A robot joint is locked by a 4 mm pin that springs radially toward the motor shaft and catches a toothed wheel. Drawn back, the pin's tip is 22 mm from the shaft's axis; set, it is at 19 mm. The wheel turns freely on a 23.95 mm shaft between two dry bronze washers of 33 mm outside diameter, which clamp it with 345 N and let it slip at 2 N m. The shaft turns at up to 3,030 rpm, and a 101 to 1 gear follows it, so some play at the pin is allowed. No oil may reach the faces. Please design the wheel, for 180 a year.

The pin needs wide gaps to drop into, and the washers need a flat ring to grip. A flat star gives both in one laser cut from 3 mm stainless sheet, which doesn't rust though it runs without oil.

- **Teeth:** six, 6 mm wide. The gaps let the 4 mm pin fall in with about 31° to spare, which is only 0.3° after the gear, or 0.6° if the pin first lands on a tooth.
- **Tip circle:** 42 mm, so the drawn pin clears it by 1 mm and the set pin reaches 2 mm behind it.
- **Root circle:** 33 mm, equal to the washers, and 2.5 mm below the set pin.
- **Bore:** 24.2 mm, which turns freely on the shaft.

At slip the pin pushes with 2 N m / 20 mm = 100 N. That bends a tooth's root with about 19 MPa. The star is deburred, degreased and passivated, as burrs or grease would change the slip torque.

The model, in CadQuery:

```python
"""Large brake star."""

import cadquery as cq

SHEET = 3.04
BOND = 0.05
STAR_TEETH = 6
STAR_PLAY = 0.25
hub_d = 24

tip, root, t = 42, 33, SHEET
star = cq.Workplane("XY").circle(root / 2).extrude(t)
tooth = cq.Workplane("XY").box(tip, tip / 7, t, centered=(False, True, False))
for i in range(STAR_TEETH):
    star = star.union(tooth.rotate((0, 0, 0), (0, 0, 1), (i + 0.5) * 360 / STAR_TEETH))
star = star.intersect(cq.Workplane("XY").circle(tip / 2).extrude(t))
star = star.cut(cq.Workplane("XY").circle((hub_d - BOND + STAR_PLAY) / 2).extrude(t))

result = star
```
